Between a robot joint's gear and the link that it turns, this piece passes on up to 107 N m, holds a shaft bearing and keeps the gear's grease in. The datum is the front face of the gear's output ring, which is 70 mm outside and 51 mm inside, with twelve M3 threads on a 62 mm circle, every 30° from 15°, and two more at 0° and 180°; the link's face lies 6 mm in front, with holes that match the twelve only, a 44 mm bore and a 3 mm dowel hole at 270° on that circle. A 25 × 37 × 7 bearing sits at 2.7 to 9.7 mm with a 0.7 mm wave washer in front of it, then a 25 × 32 × 4 lip seal up to 14.9 mm, and an 18.94 mm cable tube with a 21.9 mm collar, 1 mm thick, ends flush at 18.9 mm; screw heads spin inside a 35 mm circle up to 2 mm past the datum, and 400 are needed a year.

All the round seats must share one axis, so this is a turned part, in 7075-T6, anodised. A 1.5 mm deep lip, 70.02 mm inside, centres it on the gear ring, and a 43.98 mm pilot centres the link.

The plate between them is 6 mm thick. The link's twelve screws pass through it into the gear, so friction carries the torque: 107 N m on a 31 mm radius is 3,450 N, or 288 N a screw. Two countersunk M3 screws hold the flange on before the link is there, and a pressed dowel fixes the link's angle.

The bearing's 37 mm bore runs right through to the gear side, which also clears the spinning screw heads. It leaves 3.5 mm of wall under the pilot. Smaller steps beyond it take the seal and the bonded tube.

Grease could still creep between plate and gear. A groove for a 54 × 1 O-ring lies there, inside the screw circle.

CAD program (CadQuery, mm):

```python
"""Medium output flange. z = 0 is the back of the gear unit: the datum, the front face of its output ring, lies at z = 29, and the link is above it."""

import cadquery as cq

LEAD_IN = 0.5
EDGE = 0.3
CLEAR = 3.4
SUNK_HEAD = 6.72  # ISO 10642
SLIP = 0.02  # play of a pilot, taken off the male part

hat, race_width, spline_od, spline = 3, 17.5, 70, 7.5
out_pcd, out_bolts, out_plate, pilot = 62, 12, 6, 44
bearing, bearing_width = 37, 7
cam_m, cam_sink = 2.5, 0.5
tube = 19
front_seal, front_seal_width, hub_wall = 32, 4, 4
spline_ring = 54

WASHER = 0.7
SPIGOT = 1.5
DOWEL = 3
TUBE_COLLAR = 1.5
TUBE_COLLAR_DEPTH = 1
CORD, GROOVE, GROOVE_DEPTH = 1, 1.3, 0.75  # an O-ring is squeezed by a quarter, and fills 80% of its groove
SEAL_SINK = 0.5

top = hat + 1 + race_width + spline  # front of the gear unit
face = top + out_plate  # where the next link is bolted on
front = top + max(0.5, cam_m - cam_sink + 0.7)  # the front bearing clears the heads of the wave generator's screws
washer_seat = front + bearing_width + WASHER
seal_seat = washer_seat + SEAL_SINK + front_seal_width
nose = seal_seat + hub_wall
out_od = spline_od + 5

pilot_r = (pilot - SLIP) / 2
spigot_r = (spline_od + SLIP) / 2
collar = tube / 2 + TUBE_COLLAR + 0.3
sink = nose - TUBE_COLLAR_DEPTH
rim = top - SPIGOT

# (radius, z), with the corners broken at 45 degrees
output_flange_profile = [
    (tube / 2, sink - EDGE),
    (tube / 2 + EDGE, sink),
    (collar, sink),
    (collar, nose),
    (pilot_r - LEAD_IN, nose),
    (pilot_r, nose - LEAD_IN),
    (pilot_r, face),
    (out_od / 2 - LEAD_IN, face),
    (out_od / 2, face - LEAD_IN),
    (out_od / 2, rim + EDGE),
    (out_od / 2 - EDGE, rim),
    (spigot_r + EDGE, rim),
    (spigot_r, rim + EDGE),
    (spigot_r, top),
    (bearing / 2 + LEAD_IN, top),
    (bearing / 2, top + LEAD_IN),
    (bearing / 2, washer_seat),
    (front_seal / 2 + EDGE, washer_seat),
    (front_seal / 2, washer_seat + EDGE),
    (front_seal / 2, seal_seat),
    (tube / 2, seal_seat),
]

flange = (
    cq.Workplane("XZ")
    .polyline(output_flange_profile)
    .close()
    .revolve(360, (0, 0, 0), (0, 1, 0))
)

# An O-ring lies against the outer wall of its groove
ring_groove = (
    cq.Workplane("XY", origin=(0, 0, top))
    .circle(spline_ring / 2 + CORD)
    .circle(spline_ring / 2 + CORD - GROOVE)
    .extrude(GROOVE_DEPTH)
)
flange = flange.cut(ring_groove)

# Bolts at even angles that leave the quarter turns free, then two countersunk screws and a dowel
flange = (
    flange.copyWorkplane(cq.Workplane("XY", origin=(0, 0, face)))
    .polarArray(out_pcd / 2, 180 / out_bolts, 360, out_bolts)
    .hole(CLEAR)
    .pushPoints([(out_pcd / 2, 0), (-out_pcd / 2, 0)])
    .cskHole(CLEAR, SUNK_HEAD + 2 * (0.2 + 0.2), 90)
    .pushPoints([(0, -out_pcd / 2)])
    .hole(DOWEL - 0.02)
)

result = flange
```
